Four folding arms of a small aircraft each turn on a pin fixed in a plastic body, so 240,000 pins are needed a year. Heights are in millimetres above the underside of the pin's seat.
- Seat: a bore 3.15 across and 3.4 long in ABS. The pin goes in from below and must stay put before the arm is on.
- Cam and arm slide down over it; their bores are 3.1. The arm's top is at 18.8.
- A retaining ring to DIN 6799, size 2.3 and 0.6 thick, sits on the arm. A spring pushes the arm up against it with up to 20 N, all the time.
- An upper boss, bore 3.2, steadies the tip between 19.7 and 22.8.
- A knock on the arm pushes 51 N sideways at height 12.9.

The spring never stops pulling this pin upward. A press fit alone would creep loose in ABS, so a head 4.8 mm across bears under the seat and takes the 20 N. The neck is knurled; at 3.2 mm across the knurl it is 0.05 mm oversize, mainly to keep the pin from dropping out.

Above the neck the shank is 3 mm, which gives cam and arm 0.1 mm play. If the upper boss gave no help, the knock would bend it with 51 × 9.7 = 495 N mm; on 2.65 mm³ that is 187 MPa, which cold-worked C10C steel stands.

The ring's groove is 2.3 mm across and 0.65 mm wide, level with the arm's top. The tip ends at 22.2, inside the boss, with a long chamfer that leads the parts on.

At 240,000 a year, cold heading wastes almost no steel. The knurl is rolled, and only the groove has to be cut.

The model, in build123d:

```python
"""Hinge pin. It stands fast in the lower shell and guides cam, spring and arm on. The neck's knurl is not drawn."""

import math
from build123d import *

ARM_TOP = 29.4
PIN_D = 3
PIN_HEAD = 4.8
PIN_HEAD_H = 1
PIN_SEAT = 10.6
PIN_TOP = 32.8
PIN_NECK = 3.2
PIN_NECK_L = 3.2
E_CLIP_GROOVE = 2.3
E_CLIP_T = 0.6


def outline(corners, inset=0.0):
    """A face through anticlockwise corners (x, y, radius), its sides moved in by inset (one for all, or one each)."""
    n, points = len(corners), [Vector(c[0], c[1]) for c in corners]
    moves = inset if isinstance(inset, list) else [inset] * n
    ways = [(points[(i + 1) % n] - points[i]).normalized() for i in range(n)]
    rounds = []
    for i, corner in enumerate(corners):
        a, b = ways[i - 1], ways[i]
        sine = a.cross(b).Z
        tip = points[i] + (b * moves[i - 1] - a * moves[i]) / sine
        if len(corner) < 3:
            rounds.append([tip])
            continue
        r = max(corner[2] - math.copysign(1, sine) * inset, 0.3) if moves is not inset else corner[2]
        half = math.acos(a.dot(b)) / 2
        rounds.append([tip - a * r * math.tan(half), tip + (b - a).normalized() * r * (1 / math.cos(half) - 1), tip + b * r * math.tan(half)])
    edges = []
    for here, there in zip(rounds, rounds[1:] + rounds[:1]):
        if len(here) == 3:
            edges.append(Edge.make_three_point_arc(*here))
        edges.append(Edge.make_line(here[-1], there[0]))
    return Face(Wire(edges))


def box(x0, x1, y0, y1, r=None):
    return [(x, y, r) if r else (x, y) for x, y in ((x0, y0), (x1, y0), (x1, y1), (x0, y1))]


def turned(profile, at=(0, 0)):
    """A profile of corners (r, z, radius), turned about z."""
    return Pos(*at) * Solid.revolve(Plane.XZ * outline(profile), 360, Axis.Z)


PIN_L = PIN_TOP - PIN_SEAT
PIN_GROOVE = (ARM_TOP - PIN_SEAT - 0.05, ARM_TOP - PIN_SEAT + E_CLIP_T)


def hinge_pin_profile():
    return [(0, -PIN_HEAD_H), (PIN_HEAD / 2 - 0.3, -PIN_HEAD_H), (PIN_HEAD / 2, 0.3 - PIN_HEAD_H), (PIN_HEAD / 2, 0), (PIN_NECK / 2, 0),
            (PIN_NECK / 2, PIN_NECK_L - 0.3), (PIN_D / 2, PIN_NECK_L), (PIN_D / 2, PIN_L - 0.7), (PIN_D / 2 - 0.4, PIN_L), (0, PIN_L)]


with BuildPart() as pin:
    add(turned(hinge_pin_profile()))
    add(turned(box(E_CLIP_GROOVE / 2, PIN_D, *PIN_GROOVE)), mode=Mode.SUBTRACT)

result = pin.part
```
